We need a seal between a servo motor's plastic encoder cover and its flat aluminium rear shield, against water jets and oil mist (IP65). 20,000 a year.

Measure from the shaft axis, on the shield's face. The sealing outline repeats in every quarter and mirrors about the diagonals. Its flats lie at x = 40 up to y = 16.5. A hollow 6 mm arc about (37, 22.5) leads in to x = 31, and another about (32, 32) crosses the diagonal.

The cover's skirt is 0.9 mm thick, follows this outline inside and stands on the shield. Behind the skirt, the cover's land is 1.7 mm wide and lies 2.3 mm above the shield. Inward of the land the space is open as far as a round pilot on the shield, 67 mm across and 2 mm high, except at four ribs in the middle of the flats, which begin 1.5 mm from the land. Four M3 screws outside the skirt pull the cover down.

The skirt sets the closed height at 2.3 mm, so thickness alone sets the squeeze. I take 3 mm sheet, which is pressed by 0.7 mm, or 23%. Soft nitrile of about 40 Shore A resists the oil and keeps the load on the plastic cover low.

The ring follows the skirt's inner face, which locates it and backs it from outside. It is 2.7 mm wide: 1.7 mm lies under the land, and 1 mm reaches into the open space, where the rubber can bulge. The tightest place is at the hollow arcs about (37, 22.5). There the inner edge lies 43.3 - 6 - 3.6 = 33.7 mm from the axis, 0.2 mm clear of the pilot.

One closed, flat ring has no joint to leak, and a steel-rule die cuts it in one stroke.

The model, in CadQuery:

```python
"""Cover gasket."""

from math import cos, radians, sin, sqrt
import cadquery as cq

FRAME = 80
CAST_FILLET = 1
CHANNEL_AT, CHANNEL_R = 26, 6
RELIEF_SIDE, RELIEF_FLOOR, RELIEF_R = 16.5, 31, 6
GASKET_T = 3
GASKET_W = 2.7
SKIRT_T = 0.9


def turned(point, angle):
    x, y, a = *point, radians(angle)
    return x * cos(a) - y * sin(a), x * sin(a) + y * cos(a)


def sealed_outline(inset):
    """The motor body's outline, led inside the cover's four screws and the four that hold the shield, then set in by the inset."""
    relief_x, relief_y = RELIEF_FLOOR + RELIEF_R, RELIEF_SIDE + RELIEF_R
    relief_mid = (relief_x - RELIEF_R * sqrt(0.5), relief_y - RELIEF_R * sqrt(0.5))
    channel = CHANNEL_AT + CHANNEL_R
    channel_mid = channel - CHANNEL_R * sqrt(0.5)
    # where the channel's rounding meets the floor of the relief
    edge = channel - sqrt(CHANNEL_R**2 - (channel - RELIEF_FLOOR) ** 2)

    outline = cq.Workplane("XY").moveTo(FRAME / 2, -RELIEF_SIDE)
    for angle in (0, 90, 180, 270):
        outline = (
            outline.lineTo(*turned((FRAME / 2, RELIEF_SIDE), angle))
            .lineTo(*turned((relief_x, RELIEF_SIDE), angle))
            .threePointArc(turned(relief_mid, angle), turned((RELIEF_FLOOR, relief_y), angle))
            .lineTo(*turned((RELIEF_FLOOR, edge), angle))
            .threePointArc(turned((channel_mid, channel_mid), angle), turned((edge, RELIEF_FLOOR), angle))
            .lineTo(*turned((relief_y, RELIEF_FLOOR), angle))
            .threePointArc(turned(relief_mid[::-1], angle), turned((RELIEF_SIDE, relief_x), angle))
            .lineTo(*turned((RELIEF_SIDE, FRAME / 2), angle))
        )
    return outline.close().offset2D(-inset - CAST_FILLET).offset2D(CAST_FILLET)


def gasket_band(width):
    outer = sealed_outline(SKIRT_T).extrude(GASKET_T)
    inner = sealed_outline(SKIRT_T + width).extrude(GASKET_T)
    return outer.cut(inner)


result = gasket_band(GASKET_W)
```
